- Upper rear end cap of a mains-powered laboratory vacuum pump; covers the head's end and wiring.
- Measure x from the centre plane (right positive, seen from behind), z from the shaft axis, and depth outward from the cover's end face.
- Cover outline to continue: sides of 400 mm radius, 118.5 mm wide at z 0; top of 380 mm radius, crest z 100; lower edge z 40.6. A separate grille lies below.
- Two 3.9×16 tapping screws into the cover at x ±48, z 60; heads 7.4 mm.
- Outlet port: 15.2 mm round boss at x 12.5, z 83.5, sealing face at depth 31. Its hose fitting has a 17 mm collar, and spanner flats at depth 40–45.
- Leaks of water or ethanol at that joint must stay outside.
- A handle post about 49 mm wide rests on top to depth 30; its foot suits a 5° fall.
- 2,000 needed each year.

A leaking hose joint must drip outside, and that decides the shape round the port. The boss passes through a 16.4 mm hole with about 0.6 mm of clearance, and its sealing face stands 2 mm proud of the recess floor. The recess is 20 mm high, which clears the 17 mm collar. Beside it the hood is about 38 mm deep, so a spanner reaches the flats at 40 mm.

I mould the hood in PC-ABS V0. The double-curved face comes straight from the tool, and the flame rating suits a cover over wiring. Walls are 2 mm and the sides have 1° of draft. The underside is open toward the grille.

The roof falls 5° from the cover's edge, to match the foot of the handle post. The two screws sit at the bottom of deep pockets, on seats only 4 mm from the joint. A 16 mm screw therefore still puts 12 mm into the cover.

The part in CadQuery (millimetres):

```python
"""Rear hood. x is as in the brief; z counts from 90 mm below the shaft axis, and depth runs toward -y, which the notes below call the front."""

import math
import cadquery as cq

half_w = 59.25
side_r = 400
top_r = 380
axis_z = 90
seam_z = 130
top_z = 190
seam_gap = 0.6
hood_screws = [(-48, 150), (48, 150)]
cap_depth, plan_r, lean_r, cap_wall, cap_draft, roof_slope = 41, 265, 1500, 2, 1, 5
bar_draft = 0.6
hood_seat_y = -4
port_z = 173.5
inlet_x = 25
outlet_x = -12.5
port_slot_d = 20
port_slot_y = -29
port_hole_d = 16.4


def tan(degrees):
    return math.tan(math.radians(degrees))


def across(y):
    """The plane across the pump at y, looking to the front, with x and z as its axes."""
    return cq.Workplane("XZ", origin=(0, y, 0))


def cone(x, z, r, slope, turn=0):
    """A cone along the pump that has radius r at y = 0 and narrows to the front."""
    return (
        cq.Workplane(obj=cq.Solid.makeCone(r, r - 60 * tan(slope), 60))
        .rotate((0, 0, 0), (0, 0, 1), turn)
        .rotate((0, 0, 0), (1, 0, 0), 90)
        .translate((x, 0, z))
    )


def band(z0, z1, draft=bar_draft):
    """A level slice of a cap that narrows to the front."""
    return across(0).moveTo(0, (z0 + z1) / 2).rect(160, z1 - z0).extrude(48, taper=draft)


def hull(inset):
    """A cap's bowed sides and domed face."""

    def reach(z):
        return plan_r - lean_r + math.sqrt((lean_r - inset) ** 2 - (z - axis_z) ** 2)

    z0, z1 = -5, top_z + 5
    part = (
        cq.Workplane("YZ")
        .moveTo(0, z0)
        .lineTo(reach(z0), z0)
        .threePointArc((plan_r - inset, axis_z), (reach(z1), z1))
        .lineTo(0, z1)
        .close()
        .revolve(360, (0, 0), (0, 1))
        .translate((0, plan_r - cap_depth, 0))
    )
    for side in (-1, 1):
        part = part.intersect(cone(side * (half_w - side_r), axis_z, side_r - inset, cap_draft, 90))
    return part


def roof(inset=0):
    return cone(0, top_z - top_r, top_r - inset, roof_slope)


def port_recess(inset):
    """The oblong recess round the outlet, long enough to suit the pump's front hood too, whose inlet is at x 25 seen from the pump's front; with an inset, its wall, which joins the roof."""
    r = port_slot_d / 2 + inset
    mid_x = (inlet_x - outlet_x) / 2
    plane = across(port_slot_y + inset)
    recess = plane.moveTo(mid_x, port_z).slot2D(inlet_x + outlet_x + 2 * r, 2 * r).extrude(15, taper=-1)
    if inset:
        recess = recess.union(
            across(port_slot_y + inset)
            .moveTo(mid_x, (port_z + top_z) / 2)
            .rect(inlet_x + outlet_x + 12, top_z - port_z)
            .extrude(15, taper=-1)
        )
    return recess


def hood_form(inset):
    """A hood's solid form, or with an inset the room inside it."""
    form = hull(inset).intersect(roof(inset))
    if inset:
        d = 2 * (4.1 + inset)
        pockets = (  # the screws' pockets join the sides
            across(hood_seat_y + 1.5 * inset)
            .pushPoints([(x + math.copysign(10, x), z) for x, z in hood_screws])
            .slot2D(20 + d, d)
            .extrude(45, taper=-0.7)
        )
        form = form.cut(pockets).cut(port_recess(inset))
    return form.intersect(band(seam_z + seam_gap, top_z + 10))


def make_hood(*holes):
    hood = (
        hood_form(0)
        .edges()
        .filter(lambda e: e.Center().y < -1 and e.Center().z > seam_z + 5)
        .fillet(1)
    )
    hood = hood.cut(hood_form(cap_wall)).cut(port_recess(0))
    hood = hood.union(across(0).pushPoints(hood_screws).circle(4.2).extrude(-hood_seat_y))
    hood = hood.cut(across(0).pushPoints(hood_screws).circle(2.15).extrude(-hood_seat_y))
    for x, z in hood_screws:
        pocket = cq.Solid.makeCone(4.1, 4.6, 45, cq.Vector(x, hood_seat_y, z), cq.Vector(0, -1, 0))
        hood = hood.cut(cq.Workplane(obj=pocket))
    for x, d in holes:
        hood = hood.cut(across(port_slot_y + cap_wall).moveTo(x, port_z).circle(d / 2).extrude(15))
    return hood


result = make_hood((-outlet_x, port_hole_d))
```
